Without ballast a survey drone of 22.6 kg balances 31 mm too far aft, so it needs a forward moment of about 700 kg mm from a weight inside the flat disc under its nose. The disc's centre is 684 mm ahead of the wanted balance point; its flat inner roof is about 330 mm across, and four M4 screws pass through it at x ±92 mm, 8 mm ahead of the centre and 72 mm behind it. Landings reach 7 g, the disc may get damp, and each of the 20 aircraft a year takes one.

Every gram counts against the aircraft, so the steel should lie as far forward as the disc allows. A plate centred in the disc would need 700 / 684 = 1.02 kg. This one fills only the front, from 50 mm ahead of the centre to a radius of 164 mm. With its arms its own centre lies 84 mm ahead of the disc's, so 0.92 kg is enough.

Two arms, 14 mm wide, run back to the four screws, so no other fixing holes are needed. At 7 g the front part pulls with 56 N, 90 mm ahead of the front screws. Across the 4.5 mm holes the arms then see about 100 MPa, against 235 for the steel.

It is laser-cut from 4 mm sheet, with corners rounded to 5 mm, and zinc plated against damp.

The part in FreeCAD (millimetres):

```python
"""Balance weight."""

import FreeCAD as App
import Part
from FreeCAD import Vector

CLEAR = {2.2: 2.6, 3: 3.4, 4: 4.5, 5: 5.5}  # clearance holes
DISC_SCREWS = [(x, y) for x in (-92, 92) for y in (-8, 72)]  # from the disc's centre
WEIGHT_R, WEIGHT_CHORD, WEIGHT_WIDTH, WEIGHT_ARM, WEIGHT_T = 164, -50, 290, 14, 4  # trim weight in the front of the disc, with two arms to its screws

x, y = DISC_SCREWS[-1]
weight = Part.makeBox(WEIGHT_WIDTH, WEIGHT_R, WEIGHT_T, Vector(-WEIGHT_WIDTH / 2, WEIGHT_CHORD - WEIGHT_R, 0))
arms = [
    Part.makeBox(WEIGHT_ARM, 2 * WEIGHT_R, WEIGHT_T, Vector(cx - WEIGHT_ARM / 2, y + WEIGHT_ARM / 2 - 2 * WEIGHT_R, 0))
    for cx in (x, -x)
]
weight = weight.multiFuse(arms)
weight = weight.common(Part.makeCylinder(WEIGHT_R, WEIGHT_T)).removeSplitter()
weight = weight.Solids[0]

corners = [e for e in weight.Edges if e.BoundBox.ZLength > WEIGHT_T / 2]
weight = weight.makeFillet(5, corners)

holes = [Part.makeCylinder(CLEAR[4] / 2, WEIGHT_T + 2, Vector(hx, hy, -1)) for hx, hy in DISC_SCREWS]
weight = weight.cut(holes)

result = weight
Part.show(result)
```
